Two lithium pouch cells are stacked in a closed battery case and must not rattle, yet they grow thicker with age. Please fill the space between the upper cell and the case's lid.

The cell's face is 62 x 30 mm, and its centre is the datum. The lid is flat and lies 2 mm above it when the cells are new. Allow for 1 mm of growth over the battery's life. The lid carries a low rim near the cells' ends, so stay at least 2 mm inside the cells' outline. The cells weigh 58 g together, and a bump can throw them at the lid with 6 N. The inside may reach 60 °C. The lid is closed for good, so the piece can't be replaced. Quantity: 100,000 a year.

The gap is 2 mm at first and 1 mm at the end, and the piece has to press lightly at both. Anything solid would either rattle when new or squeeze the pouch when old, so it is a soft foam. Many soft foams, such as polyethylene, stay flat after a long squeeze at 60 °C, and the cells would then rattle in a case that can't be opened. So it is an open-cell polyurethane with a low compression set at 70 °C.

I take 3 mm. The lid squeezes it by a third as it closes, which holds the cells from the first day, and after 1 mm of growth it is down to a third of its thickness. How hard it presses then depends on the grade, and is to be tested.

The outline is 54 x 24 mm, 4 mm inside the cell's ends and 3 mm inside its sides, so it stays clear of the lid's rim and has room to spread. Over that area the 6 N of a bump is only 6 / 1,296 = 0.005 MPa.

It is die-cut from self-adhesive sheet and stuck to the upper cell, so it can't wander once the case is shut.

CAD program (CadQuery, mm):

```python
"""Cell cushion. Foam that the lid squeezes by a third; it gives as the cells swell.

The cell's face lies on z = 0 and the lid is toward +z; the centre of that face is at x = -58.1, y = 0, not at the origin.
"""

import cadquery as cq

CUSHION, CUSHION_T = [(-85, 12, 2), (-31, 12, 2)], 3

(left, half_width, radius), (right, _, _) = CUSHION

cushion = (
    cq.Workplane("XY", origin=((left + right) / 2, 0, 0))
    .rect(right - left, 2 * half_width)
    .extrude(CUSHION_T)
    .edges("|Z")
    .fillet(radius)
)

result = cushion
```
